Both flanks of a robot's forearm need a closed cover, one over a belt drive and one over cables, and 100 covers a year are wanted. From the wrist joint's axis (x forward, z up), each flank is a flat face with the same outline, symmetrical about z 0: a nose of 36 mm radius that runs back into gently bowed edges, 42 mm from the middle at their highest. M3 threads, 7 mm deep, lie at (-22, 34), (-22, -34) and (-116, 0). Belt pulleys rise 8 mm above one face, cables 6.5 mm above the other. The forearm rolls past the upper arm, so nothing may stand more than 13 mm off the face, and a neighbour that does not roll with it begins at x -122.5.

The outline and the screws are symmetrical about the middle, so one cover turned over fits both flanks. The taller contents set its depth. With 11.5 mm of height and a 2 mm wall, the inside stands 9.5 mm off the face and clears the pulleys by 1.5 mm. The outside stays within the 13 mm limit.

The rear is cut off square at x -121.5, 1 mm short of the neighbour, and closed by a 2 mm wall so that dirt stays out. The long edges are rounded over 12 mm, and the rim follows the flank's outline.

Three 9.5 mm bosses with sunk 6.2 mm wells take the screws, with 4 mm of plastic under each head. The two front wells lie so near the rim that they break out through the rounded edge, 1.5 mm above their floors. The outer sides of those two heads stay bare and stand about 0.5 mm proud of the curve, but at 7 mm off the face they are well within the 13 mm limit. The lip beside them is only 0.8 mm thick at the floor and thins to nothing. I have it sintered in PA12, outer face down, and painted. At 100 a year that needs no mould.

The part in build123d (millimetres):

```python
"""Forearm cover, drawn on the left flank: x and z run from the wrist joint's axis, y from the forearm's middle, and the flank's face lies at y 44.
FOREARM_SIDE is the forearm's outline at its middle; the casting's draft takes 1 mm off it at the face."""

import functools
import math
from collections import namedtuple
from build123d import *

Holes = namedtuple("Holes", "kind way level points d depth through", defaults=[False])
Pocket = namedtuple("Pocket", "way level depth outline tool label")
WAYS = {"+X": (1, 0, 0), "-X": (-1, 0, 0), "+Y": (0, 1, 0), "-Y": (0, -1, 0), "+Z": (0, 0, 1), "-Z": (0, 0, -1)}
PITCH = {3: 0.5, 4: 0.7, 5: 0.8, 6: 1, 8: 1.25, 10: 1.5}
CLEAR = {3: 3.4, 4: 4.5, 5: 5.5, 6: 6.6, 8: 9}
THROUGH = True
LEAD_IN = 0.5  # chamfer of seats and spigots
DRAFT = math.tan(math.radians(1.3))
CUT = Mode.SUBTRACT


def outline(circles, inset=0):
    """The face inside a band laid anticlockwise round circles (u, v, r); a negative r is a hollow curve."""
    wheels, runs, edges = [(Vector(u, v), r - inset) for u, v, r in circles], [], []
    for (a, ra), (b, rb) in zip(wheels, wheels[1:] + wheels[:1]):
        along, sine = (b - a).normalized(), (ra - rb) / (b - a).length
        out = along * sine + Vector(along.Y, -along.X) * math.sqrt(1 - sine * sine)
        runs.append((a + out * ra, b + out * rb))
    for (p, q), (r, _) in zip(runs, runs[1:] + runs[:1]):
        edges += [Edge.make_line(p, q), Edge.make_tangent_arc(q, q - p, r)]
    return Face(Wire(edges))


def polygon(points):
    """A face through points (u, v), or (u, v, r) where the corner is rounded."""
    spots, ends, edges = [Vector(*p[:2]) for p in points], [], []
    for k, (at, point) in enumerate(zip(spots, points)):
        r = point[2] if len(point) == 3 else 0
        before, after = ((spots[i] - at).normalized() for i in (k - 1, (k + 1) % len(spots)))
        half = math.radians(before.get_angle(after)) / 2
        ends.append([at + way * (r / math.tan(half) if r else 0) for way in (before, after)])
        if r:
            edges.append(Edge.make_three_point_arc(ends[-1][0], at + (before + after).normalized() * (r / math.sin(half) - r), ends[-1][1]))
    return Face(Wire(edges + [Edge.make_line(a[1], b[0]) for a, b in zip(ends, ends[1:] + ends[:1])]))


def disc(d, at=(0, 0), bore=0):
    rims = [Wire.make_circle(size / 2, Plane((*at, 0))) for size in (d, bore) if size]
    return Face(rims[0], rims[1:])


def plane(axis, level):
    return {"X": Plane.YZ.offset(level), "Y": Plane.XZ.offset(-level), "Z": Plane.XY.offset(level)}[axis]


def facing(way, level, at=(0, 0)):
    """A place whose z points along way."""
    base = plane(way[1], level)
    return Plane(base.from_local_coords(at), base.x_dir, WAYS[way]).location


def mouths(holes, lift=0):
    return [facing(holes.way, holes.level, at) * Pos(0, 0, lift) for at in holes.points]


FOREARM_LENGTH = 210
PILOT_DEPTH = 2  # each output flange enters its link so far
J4_OUT = 90.5
ARM_SEAM, ARM_CROWN, COVER_WALL, COVER_GRIP = 44, 11, 2, 4
FOREARM_BACK = J4_OUT - PILOT_DEPTH - FOREARM_LENGTH
FOREARM_SIDE = [(0, 0, 37), (-60, -157, 200), (-150, 23, 20), (-150, -23, 20), (-60, 157, 200)]
FOREARM_SCREWS = [(-22, 34), (-22, -34), (-116, 0)]


def prism(face, axis, start, end, mode=Mode.ADD):
    extrude(plane(axis, min(start, end)) * face, abs(end - start), dir=WAYS["+" + axis], mode=mode)


def slab(circles, levels, mode=Mode.ADD, ruled=True, axis="Y"):
    """Lofts an outline through levels (place on the axis, inset)."""
    loft([plane(axis, at) * outline(circles, inset) for at, inset in levels], ruled=ruled, mode=mode)


def hole_profile(h):
    r, z = h.d / 2, -h.depth
    point = lambda radius, at: [(radius, at), (0, at - 0.6 * radius)]
    if h.kind == "boss":
        return [(r - LEAD_IN, 0), (r + 2, 0), (r + 2, z), (r, z), (r, -LEAD_IN)]
    if h.kind == "sink":
        return [(0, 0), (r, 0), (0, z)]
    edge = {"seat": LEAD_IN, "ream": 0.3}.get(h.kind, 0)
    mouth = [(0, 0), (r + edge, 0), (r, -edge)] if edge else [(0, 0), (r, 0)]
    if h.through or h.kind in ("spot", "bore", "seat"):
        return mouth + [(r, z), (0, z)]
    if h.kind == "drill":
        return mouth + point(r, z)
    core, more = (r - PITCH[h.d] / 2, 3 * PITCH[h.d]) if h.kind == "tap" else (r - 0.1, 1)
    return mouth + [(r, z), (core, z)] + point(core, z - more)


def cut(*features):
    """Takes holes and pockets out of the piece that is being built."""
    for f in features:
        if isinstance(f, Pocket):
            prism(f.outline, f.way[1], f.level, f.level - f.depth * sum(WAYS[f.way]), CUT)
        else:
            tool = Solid.revolve(Plane.XZ * polygon(hole_profile(f)), 360, Axis.Z)
            add([at * tool for at in mouths(f)], mode=CUT)


def crown(seam, height, width, inset):
    """Levels of a cover's rounded edge, from its seam outward."""
    return [(seam + height * rise, inset + width * run) for rise, run in ((0, 0), (0.35, 0.08), (0.65, 0.28), (0.87, 0.6), (1, 1))]


def side_cover(circles, seam, height, width, inset, screws, taper=None, end=None):
    """A left-hand shell with a boss and a sunk head for each screw; taper trims its face and end cuts it off square, each given the wall."""
    trims = [trim for trim in (taper, end) if trim]
    with BuildPart() as room:
        slab(circles, crown(seam - 0.5, height - COVER_WALL + 0.5, width - 1.2, inset + COVER_WALL), ruled=False)
        for trim in trims:
            trim(COVER_WALL)
        for at in screws:
            prism(disc(9.5, at), "Y", seam - 1, seam + height, CUT)
    slab(circles, crown(seam, height, width, inset), ruled=False)
    for trim in trims:
        trim(0)
    add(room.part, mode=CUT)
    cut(Holes("spot", "+Y", seam + height, screws, 6.2, height - COVER_GRIP), Holes("drill", "+Y", seam + COVER_GRIP, screws, CLEAR[3], COVER_GRIP, THROUGH))


@functools.cache
def make_forearm_cover():
    with BuildPart() as cover:
        side_cover(FOREARM_SIDE, ARM_SEAM, ARM_CROWN + 0.5, 12, ARM_SEAM * DRAFT, FOREARM_SCREWS,
                   end=lambda wall: split(bisect_by=plane("X", FOREARM_BACK + wall), keep=Keep.TOP))
    return cover.part


result = make_forearm_cover()
```
